- Upright between the floor plate and the moulded hood of a slide scanner. Three in each machine, 600 a year, all to be interchangeable.
- Heights are measured from the top of the floor plate.
- Foot: held by one M5 screw from below, through the plate.
- Head: enters a socket under the hood's roof, 15.8 mm square at its mouth and 15.4 at the roof, 12 deep; the roof is at 483.6.
- Rear panel, 1.5 mm thick, lies against the back face, with M4 screws at 233 and 343.
- The hood is held by a spacer, whose M4 stud screws in from behind at 452.
- A crossbar for the hatch hinges lies against the front face. An M4 screw passes from behind into its thread at 430.
- Worst load: 25 N m at that crossbar, bending the post front to back, when someone leans on the open hatch.

The socket asks for a square section of about 15 mm, and that is a stock size. So the post is 15 mm square 6061 bar, sawn to 483.6 mm and drilled in one jig.

With all 25 N m on one post, the weakest section is at the 4.5 mm crossbar hole: (15 - 4.5) × 15²/6 = 394 mm³, so 63 N/mm², about a quarter of what 6061-T6 stands. Tube would be strong enough too, but it would need inserts for every thread.

The foot has a blind M5 thread 14 mm deep. The panel's screws and the hood's spacer get M4 threads right through the bar. The hole at 430 mm is plain, 4.5 mm, because that screw must pull the crossbar against the post and not bite in the post itself. All cross holes lie on the centreline and run front to back. Every post gets all of them, so one part serves all three places, even where some holes stay empty.

CAD program (build123d, mm):

```python
"""Scanner post."""

from collections import namedtuple
from build123d import *

NY = (0, -1, 0)
PZ = (0, 0, 1)


def mid(span):
    return (span[0] + span[1]) / 2


def size(span):
    return span[1] - span[0]


def both(half, centre=0):
    return (centre - half, centre + half)


PITCH = {2.5: 0.45, 3: 0.5, 4: 0.7, 5: 0.8, 6: 1, 8: 1.25}  # ISO metric coarse
CLEAR = {2.5: 2.9, 3: 3.4, 4: 4.5, 5: 5.5, 6: 6.6, 8: 9}  # ISO 273 medium
WALL = 4.4
Cabinet = namedtuple("Cabinet", "xs back top leans floor plinth_top")
SCANNER = Cabinet((1, 605), 525, 515, (5, 33), 27, 162)
POST = 15
COVER_SCREW_DROP = 36
PANEL_SCREW_Z = (260, 370)
HINGE_RAIL_SCREW_Z = 457
CUT = Mode.SUBTRACT
UP = (Align.CENTER, Align.CENTER, Align.MIN)


def facing(point, way, along=None):
    """A place whose z axis points that way."""
    return Plane(origin=point, x_dir=along, z_dir=way).location


def block(xs, ys, zs, mode=Mode.ADD):
    """A box between three spans, in the open part."""
    with Locations((mid(xs), mid(ys), mid(zs))):
        Box(size(xs), size(ys), size(zs), mode=mode)


def rods(points, way, diameter, length, mode=Mode.ADD):
    """Cylinders that start at the points and run that way."""
    with Locations(*[facing(p, way) for p in points]):
        Cylinder(diameter / 2, length, align=UP, mode=mode)


def holes(points, way, diameter, depth):
    rods(points, way, diameter, depth, CUT)


def blind_taps(points, way, thread, depth):
    """Blind threads, with their tap drill three pitches deeper."""
    holes(points, way, thread, depth)
    holes(points, way, thread - PITCH[thread], depth + 3 * PITCH[thread])


def post_length(cabinet):
    return cabinet.top - WALL - cabinet.floor


cabinet = SCANNER
heights = [HINGE_RAIL_SCREW_Z]
diameter = CLEAR[4]

with BuildPart() as post:
    block(both(POST / 2), both(POST / 2), (0, post_length(cabinet)))
    blind_taps([(0, 0, 0)], PZ, 5, 14)
    holes([(0, POST / 2, z - cabinet.floor) for z in (*PANEL_SCREW_Z, cabinet.top - COVER_SCREW_DROP)], NY, 4, POST)
    holes([(0, POST / 2, z - cabinet.floor) for z in heights], NY, diameter, POST)

result = post.part
```
